Link the steel mount on an animal's leg pin to the hock of its artificial paw, 50 a year; heights run up the pin's axis from the hock. The mount ends at 31 mm: inside, a steel sleeve 16 mm long, 9 across in its top half, then 8 with a rear flat 3.4 off axis; outside, a collar 8.4 high, bore 18, with a 45-degree seat and a 3 mm notch 8.7 off axis, 135 degrees from the front toward the animal's left; M3 screws from four sides cross both at 26.8. The hock turns in a fork slot 8.8 mm wide, seat radius 10.65, between cheeks whose tops are rounded to a radius of 10.3, on an eight-lobed elastic rod, 12.5 over 10.5, one lobe 14 degrees behind the axis, between stops 50.5 degrees behind and 17.5 ahead of the downward axis, reached after 15 and 10 degrees, with a radius of 12.9 free between them, under 1.3 N m of sideways bending, as much twist about the pin's axis, and 220 N on the rear stop.

Bending and stop load both pull round the hock and up toward the mount, so the piece is printed in PETG lying on its side, with its layers running that way.

The tongue is 8.5 mm thick, 0.15 mm clear of each cheek, and 20.5 mm round. The rod's hole leaves two rings, 7.7 mm wide together at its mouths: 1,300 / (7.7 × 8.5² / 6) = 14 MPa, against 35 MPa along the layers. The twist loads the two as a couple, 16.7 mm apart: 1,300 / 16.7 = 78 N sideways on each. Over the hole's radius of 6.4 mm that adds up to about 78 × 6.4 / (3.85 × 8.5² / 6) = 11 MPa, so 25 MPa in all, still under 35. Each running face rises into the flare with a 1 mm radius.

A lug of 12.5 mm radius spans 35 degrees behind to 7 ahead, which leaves the travel and half a degree for scatter. The root of its loaded face is rounded.

The neck is 17.8 mm across, and the channel is 0.1 mm a side larger than the sleeve, for epoxy. It runs 17 mm deep, so surplus epoxy has a sump. The screw passages are 3.4 mm, so the screws never load plastic. A rib fits the collar's notch and lines up the holes.

The model, in build123d:

```python
"""Upper piece. Z is the pin's axis, the origin the hock."""

import functools
import math
from build123d import *

LOBES = 8
LOBE_TIP_D, LOBE_ROOT_D, LOBE_TIP_R = 12.4, 10.4, 1.15  # of the holes
LOBE_TURN = 14  # from the pin's line toward the heel, so that a sharp turn bends each cheek's ring between two lobes
MOUTH_D, MOUTH_L, MOUTH_CONE = 12.8, 0.5, 120  # every hole begins round, and a cone leads into its lobes: they notch no face, and no edge meets the twisting core
HEAD_R = 10.3
TOP = 31
BARREL_D = 21.2
TONGUE_T, TONGUE_D = 8.5, 20.5
TONGUE_ROOT_R = 1  # where each running face rises into the flare
LUG_R, LUG_T, LUG_EDGE_R = 12.5, 8, 0.8  # the stop lug on the tongue's rim
LUG_ROOT_R, LUG_SINK, LUG_RUN_OUT = 1.3, 0.1, 15  # the round at the root of its flexion face runs out just under the rim, over so many degrees
LUG_REAR, LUG_FRONT = -35, 7  # its two stop faces, in degrees from the pin's line toward the toes
TONGUE_BLANK_T, TONGUE_FULLNESS = 9.2, 9  # before its two running faces are flattened
FLARE_ROWS = [
    (0, TONGUE_D, TONGUE_BLANK_T, TONGUE_FULLNESS),
    (0.5, TONGUE_D, TONGUE_BLANK_T, TONGUE_FULLNESS),
    (2, 20.1, TONGUE_BLANK_T, TONGUE_FULLNESS),
    (4, 19, TONGUE_BLANK_T, TONGUE_FULLNESS),
    (6, 18.7, 9.4, 6),
    (8, 18.7, 9.9, 3.6),
    (10, 19, 12.5, 2.6),
    (12, 20.4, 18, 2.2),
    (13.1, 21.1, 20.7, 2),
    (13.9, 21.5, 21.5, 2),
    (14.8, 21.8, 21.8, 2),
]
COLLAR_H = 8.4
COLLAR_BORE_D = 18
COLLAR_SEAT = 1.3  # 45 degree seat between neck and barrel
NOTCH_D, NOTCH_AT, NOTCH_ANGLE, NOTCH_L = 3, 8.7, 135, 3.5  # in the collar's seat end; a rib on the neck lies in it and lines up the holes
LINER_HEAD_D = 9  # the inner bushing
LINER_D, LINER_L, LINER_HEAD_L = 8, 16, 8  # its shank, under a 45 degree shoulder
LINER_FLAT, LINER_FLAT_L = 3.4, 8  # from the axis to the shank's flat, which lines up the holes and passes the twist to the channel
CHANNEL_DEPTH = 17  # the sump under the bushing holds more epoxy than its whole bond line
EDGE_BREAK = 0.3
BOND_GAP = 0.1  # a side: both bushings slip onto their seats and are bedded in epoxy
SCREW_HOLES = 4
PASSAGE_D = 3.4  # the screws clear the neck, so no plastic clamps the pin
SCREW_DROP = COLLAR_H / 2  # under the top face
SCREW_ANGLES = [k * 360 / SCREW_HOLES for k in range(SCREW_HOLES)]
CHEEK_ROOM_R = HEAD_R + TONGUE_ROOT_R


def polar(radius, degrees):
    return radius * math.cos(math.radians(degrees)), radius * math.sin(math.radians(degrees))


def faired(rows, count, sizes=2):
    """Rows at even steps along smooth curves that pass through the given ones without overshoot; the first sizes set the steps."""
    steps = [math.dist(a[:sizes], b[:sizes]) for a, b in zip(rows, rows[1:])]
    rates = [[(v - u) / step for u, v in zip(a, b)] for a, b, step in zip(rows, rows[1:], steps)]
    inner = [[2 * p * q / (p + q) if p * q > 0 else 0 for p, q in zip(a, b)] for a, b in zip(rates, rates[1:])]
    slopes, result = [rates[0], *inner, rates[-1]], []
    for i in range(count):
        run, k = i * sum(steps) / (count - 1), 0
        while k < len(steps) - 1 and run > steps[k]:
            run, k = run - steps[k], k + 1
        t, step = run / steps[k], steps[k]
        result.append([
            (1 + 2 * t) * (1 - t) ** 2 * a + t * (1 - t) ** 2 * step * p + t * t * (3 - 2 * t) * b + t * t * (t - 1) * step * q
            for a, b, p, q in zip(rows[k], rows[k + 1], slopes[k], slopes[k + 1])
        ])
    return result


def flare_section(height, length, thickness, fullness):
    """A section of the upper piece across the pin, between an ellipse and a rectangle."""
    points = []
    for k in range(48):
        x, y = polar(1, k * 360 / 48)
        reach = (abs(x) ** fullness + abs(y) ** fullness) ** (-1 / fullness)
        points.append((x * reach * length / 2, y * reach * thickness / 2, height))
    return Face(Wire([Edge.make_spline(points, periodic=True, parameters=list(range(len(points) + 1)))]))


@functools.cache
def lobed_outline(grow=0.0, turn=0.0):
    """Eight round lobes with round valleys between them; grow offsets the outline."""
    half, tip_centre, root = 180 / LOBES, LOBE_TIP_D / 2 - LOBE_TIP_R, LOBE_ROOT_D / 2
    x, y = polar(tip_centre, half)
    valley_r = ((root - x) ** 2 + y ** 2 - LOBE_TIP_R ** 2) / (2 * (LOBE_TIP_R - root + x))
    tip, valley = Vector(tip_centre, 0), Vector(polar(root + valley_r, half))
    flank = tip + (valley - tip).normalized() * (LOBE_TIP_R + grow)
    flank_r, flank_angle = flank.length, math.degrees(math.atan2(flank.Y, flank.X))
    with BuildSketch() as sketch:
        with BuildLine():
            for k in range(LOBES):
                at = turn + 2 * half * k
                ThreePointArc(polar(flank_r, at - flank_angle), polar(LOBE_TIP_D / 2 + grow, at), polar(flank_r, at + flank_angle))
                ThreePointArc(polar(flank_r, at + flank_angle), polar(root + grow, at + half), polar(flank_r, at + 2 * half - flank_angle))
        make_face()
    return sketch.sketch.face()


def lobed_hole(length, turn):
    """A hole for the core, along Z about its middle, with a round mouth at each end."""
    mouth, inside, half = MOUTH_D / 2, LOBE_ROOT_D / 2 - EDGE_BREAK, length / 2
    cone = (mouth - inside) / math.tan(math.radians(MOUTH_CONE / 2))
    with BuildPart() as hole:
        extrude(lobed_outline(0, turn), half, both=True)
        with BuildSketch(Plane.XZ):
            Polygon((inside, half), (inside, half - MOUTH_L - cone), (mouth, half - MOUTH_L), (mouth, half), align=None)
            mirror(about=Plane.XZ)
        revolve(axis=Axis.Z)
    return hole.part


def radial_planes(z, radius, angles=SCREW_ANGLES):
    """A plane for each screw position, looking outward."""
    return [Plane(origin=(*polar(radius, a), z), x_dir=(0, 0, 1), z_dir=(*polar(1, a), 0)) for a in angles]


with BuildPart() as upper:
    # The flare, running into the barrel, and the round end of the tongue
    loft([flare_section(*row) for row in faired(FLARE_ROWS, 36, 3)])
    rim = split(upper.faces().sort_by(Axis.Z)[0], Plane.YZ, mode=Mode.PRIVATE)
    revolve(rim.face(), Axis.Y, 180)
    step, neck = TOP - COLLAR_H, COLLAR_BORE_D / 2 - BOND_GAP
    extrude(upper.faces().sort_by(Axis.Z)[-1], step - FLARE_ROWS[-1][0])
    Cylinder(BARREL_D / 2, 2 * TOP, mode=Mode.INTERSECT)
    # Neck with the collar's seat
    with BuildSketch(Plane.XZ):
        Polygon((0, step), (COLLAR_BORE_D / 2 + COLLAR_SEAT, step), (neck, step + COLLAR_SEAT + BOND_GAP), (neck, TOP), (0, TOP), align=None)
    revolve(axis=Axis.Z)
    # Rib for the collar's notch, with a pointed lead-in
    with BuildPart(Location((*polar(NOTCH_AT, NOTCH_ANGLE), step))) as rib:
        Cylinder(NOTCH_D / 2 - BOND_GAP, NOTCH_L - EDGE_BREAK, align=(Align.CENTER, Align.CENTER, Align.MIN))
        chamfer(rib.edges().sort_by(Axis.Z)[-1], NOTCH_D / 2 - EDGE_BREAK)
    # Running faces, and room for the cheeks
    with BuildPart(mode=Mode.SUBTRACT) as rooms:
        with BuildSketch(Plane.XZ.offset(TONGUE_T / 2), Plane.XZ.offset(-TONGUE_T / 2 - BARREL_D / 2)):
            Circle(CHEEK_ROOM_R)
        extrude(amount=BARREL_D / 2)
        fillet(rooms.edges().filter_by(GeomType.CIRCLE), TONGUE_ROOT_R)
    # Stop lug, with a round root under its flexion face
    rear, front, foot = 270 + LUG_REAR, 270 + LUG_FRONT, TONGUE_D / 2 - LUG_SINK
    with BuildPart() as lug:
        with BuildSketch(Plane.XZ) as profile:
            with BuildLine():
                crest = CenterArc((0, 0), LUG_R, rear, front - rear)
                toe = CenterArc((0, 0), foot, rear - LUG_RUN_OUT, LUG_RUN_OUT)
                Line(toe @ 1, crest @ 0)
                Polyline(crest @ 1, (0, 0), toe @ 0)
            make_face()
            fillet(profile.vertices().sort_by_distance(toe @ 1)[0], LUG_ROOT_R)
        extrude(amount=LUG_T / 2, both=True)
        fillet(lug.edges().filter_by(Axis.Y, reverse=True).filter_by(lambda edge: edge.distance_to((0, 0, 0)) > foot / 2), LUG_EDGE_R)
    # Lobed hole
    add(Plane.XZ * lobed_hole(TONGUE_T, LOBE_TURN), mode=Mode.SUBTRACT)
    # Channel for the inner bushing
    head, shank, flat = (r + BOND_GAP for r in (LINER_HEAD_D / 2, LINER_D / 2, LINER_FLAT))
    shoulder, ramp, floor = TOP - LINER_HEAD_L + BOND_GAP, TOP - LINER_L + LINER_FLAT_L - EDGE_BREAK, TOP - CHANNEL_DEPTH
    with BuildPart(mode=Mode.SUBTRACT):
        with BuildSketch(Plane.XZ):
            Polygon((0, TOP), (head, TOP), (head, shoulder), (shank, shoulder - head + shank), (shank, floor), (0, floor), align=None)
        revolve(axis=Axis.Z)
        with BuildSketch(Plane.XZ):
            Polygon((-head - BOND_GAP, ramp + BOND_GAP), (-head - BOND_GAP, floor), (-flat, floor), (-flat, ramp - head + flat), align=None)
        extrude(amount=head, both=True, mode=Mode.SUBTRACT)
    # Passages for the screws
    with Locations(*radial_planes(TOP - SCREW_DROP, 0)):
        Cylinder(PASSAGE_D / 2, COLLAR_BORE_D, align=(Align.CENTER, Align.CENTER, Align.MIN), mode=Mode.SUBTRACT)

result = upper.part
```
